Here is the fixed half of a folding shelf's hinge, at the cart's rear corner; 10,000 a year. Datum: the lower pin, shelf level.

The cart's flat face is 13.8 mm inboard. It takes M6 screws 2 and 36 mm above the datum, 18 mm forward of the plane in which the pins are loaded.

The shelf has two 6 mm pins pointing forward, one at the datum and one 46 mm above. The lower one carries a free roller, 10 mm across and 3.2 long. The shelf's sheet is 63 mm up, with a lip hanging to 56 mm close to the cart.

Loaded, the upper pin pulls outward with 350 N and the lower one pushes inward. Lifted by its outer edge and pulled, the shelf must come free and swing down 95 degrees. Lifted and let go, it must drop back. Swung up again, it should find its place without being guided by eye. No springs, please: it lives outdoors.

Gravity does the latching. The bracket is one piece of 2 mm S235, blanked, with one bend and a powder coat.

The upper pin sits in a 6.8 mm slot, open at the top, behind a hook that rises 7 mm above the pin's centre. On the cart side a prong 5 mm wide rises 15 mm and guides the pin.

The lower pin's roller runs in a window. Its outer edge slants 35 degrees from upright, so when the shelf's edge is lifted, the roller climbs outward while the upper pin rises over the hook. Let go, it rolls back. An upright slot in the same window allows a straight lift of 15 mm.

The nose slopes at 45 degrees. When the shelf is swung up, the pin climbs it, meets the prong and drops in.

The foot is 63 mm high. If all of it shares the pull, the section through its two 7.5 mm screw holes sees 350 x 18 / 32 = 197 MPa. That is under the yield of 235, but the upper end will see more, so it has to be tested.

The model, in FreeCAD:

```python
"""Rear bracket. Lifted by its edge, the shelf tilts: the upper pin slides up the prong, the lower one rolls up the slant of its window. Pulled
outward then, it folds; let go, it drops back. Swung up, its upper pin climbs the nose, meets the prong and drops in.
The origin is on the floor under the middle of the cart, with y to the rear and z up; the brief's datum, the lower pin, is at x = -384, z = 706."""

from math import radians, sqrt, tan
import FreeCAD as App
import Part
from FreeCAD import Vector

PAN_T = 0.8
PLATE_T = 2
PAINT = 0.2  # room for the powder on two faces
WIDTH = 740
DEPTH = 480
LEG = 50
END = WIDTH / 2
BACK = DEPTH / 2
LEG_Y = BACK - LEG / 2
TOP_END = END + PAINT
PIN_D = 6
PIN_HEAD = 2
PIN_HOLE = 6.8
CHEEK_FOOT = 24
HINGE_X, HINGE_Z, LOCK_Z = -END - 14, 706, 752  # the lower pins hinge, the upper ones hook in
LIFT = 15
SHELF_PLAY = 1
HOOK, HOOK_CREST, PRONG_W, CAM_RISE, CAM_ANGLE = 7, 6, 5, 12, 35
BRACKET_BOTTOM, BRACKET_ARM, BRACKET_FOOT, BRACKET_SCREW_Z = 696, 27, 30, 742
ROLLER_D = 10
BRACKET_Y = BACK - PAN_T - PLATE_T - PIN_HEAD - SHELF_PLAY
HANDLE_Z = 733
PLATE_PITCH = 50
LOWER_SCREW_Z = HANDLE_Z - PLATE_PITCH / 2
WIDE = {4: 5, 6: 7.5}  # where bends or welds lie between the holes

t, play, nose = PLATE_T, (PIN_HOLE - PIN_D) / 2, HINGE_X - BRACKET_ARM
hinge, lock = HINGE_X - play, HINGE_X + play  # the shelf lies level on the loaded flanks
hook, top, prong = LOCK_Z + HOOK, LOCK_Z + LIFT, lock + PIN_HOLE / 2 + PRONG_W
ramp, chin = BRACKET_ARM - HOOK_CREST, -END - CHEEK_FOOT - nose  # both at 45 degrees
rearward = Vector(0, BACK, 0)


def xz_face(points):
    corners = [Vector(x, 0, z) for x, z in points]
    return Part.Face(Part.makePolygon(corners + corners[:1]))


def upright_slot(x, z, length, d):
    r, h = d / 2, (length - d) / 2
    a, b = Vector(x - r, 0, z - h), Vector(x - r, 0, z + h)
    c, e = Vector(x + r, 0, z + h), Vector(x + r, 0, z - h)
    wire = Part.Wire([
        Part.LineSegment(a, b).toShape(),
        Part.Arc(b, Vector(x, 0, z + h + r), c).toShape(),
        Part.LineSegment(c, e).toShape(),
        Part.Arc(e, Vector(x, 0, z - h - r), a).toShape(),
    ])
    return Part.Face(wire).extrude(rearward)


cam = xz_face([(hinge, HINGE_Z), (hinge, HINGE_Z + CAM_RISE), (hinge - CAM_RISE * tan(radians(CAM_ANGLE)), HINGE_Z + CAM_RISE)])
window = cam.makeOffset2D(ROLLER_D / 2 + play).extrude(rearward)
# guides it when it is lifted straight
guide = upright_slot(hinge, HINGE_Z + LIFT / 2, LIFT + ROLLER_D + 2 * play, ROLLER_D + 2 * play)
window = window.fuse(guide).removeSplitter()

outline = xz_face([(-END, BRACKET_BOTTOM), (-END, hook), (prong, hook), (prong, top), (lock, top), (lock, hook), (nose + ramp, hook),
                   (nose, hook - ramp), (nose, BRACKET_BOTTOM + chin), (nose + chin, BRACKET_BOTTOM)]).extrude(rearward)
long_edges = [e for e in outline.Edges if e.Length > BACK - 1]
outline = outline.makeFillet(4, sorted(long_edges, key=lambda e: e.CenterOfMass.x)[:4])

pin_slot = upright_slot(lock, LOCK_Z + LIFT, 2 * LIFT + PIN_HOLE, PIN_HOLE)
screw_holes = [
    Part.makeCylinder(WIDE[6] / 2, 3 * PLATE_T, Vector(-TOP_END - 1.5 * PLATE_T, LEG_Y, z), Vector(1, 0, 0))
    for z in (LOWER_SCREW_Z, BRACKET_SCREW_Z)
]

bend = Vector(-TOP_END - 2 * t, BRACKET_Y - 2 * t, BRACKET_BOTTOM)
diagonal = Vector(sqrt(0.5), sqrt(0.5), 0)
p = [Vector(x, y, BRACKET_BOTTOM) for x, y in [
    (-TOP_END, BRACKET_Y - BRACKET_FOOT),
    (-TOP_END, BRACKET_Y - 2 * t),
    (-TOP_END - 2 * t, BRACKET_Y),
    (nose, BRACKET_Y),
    (nose, BRACKET_Y - t),
    (-TOP_END - 2 * t, BRACKET_Y - t),
    (-TOP_END - t, BRACKET_Y - 2 * t),
    (-TOP_END - t, BRACKET_Y - BRACKET_FOOT),
]]
profile = Part.Wire([
    Part.LineSegment(p[0], p[1]).toShape(),
    Part.Arc(p[1], bend + diagonal * (2 * t), p[2]).toShape(),
    Part.LineSegment(p[2], p[3]).toShape(),
    Part.LineSegment(p[3], p[4]).toShape(),
    Part.LineSegment(p[4], p[5]).toShape(),
    Part.Arc(p[5], bend + diagonal * t, p[6]).toShape(),
    Part.LineSegment(p[6], p[7]).toShape(),
    Part.LineSegment(p[7], p[0]).toShape(),
])
bracket = Part.Face(profile).extrude(Vector(0, 0, top - BRACKET_BOTTOM))
bracket = bracket.common(outline.cut(pin_slot)).cut(window).removeSplitter()

# the two short edges at the front of the foot
foot_edges = [e for e in bracket.Edges
              if abs(e.CenterOfMass.y - (BRACKET_Y - BRACKET_FOOT)) < 0.001 and e.Length < 2 * t]
bracket = bracket.makeFillet(5, foot_edges)
bracket = bracket.cut(screw_holes).removeSplitter()

result = bracket
Part.show(result)
```
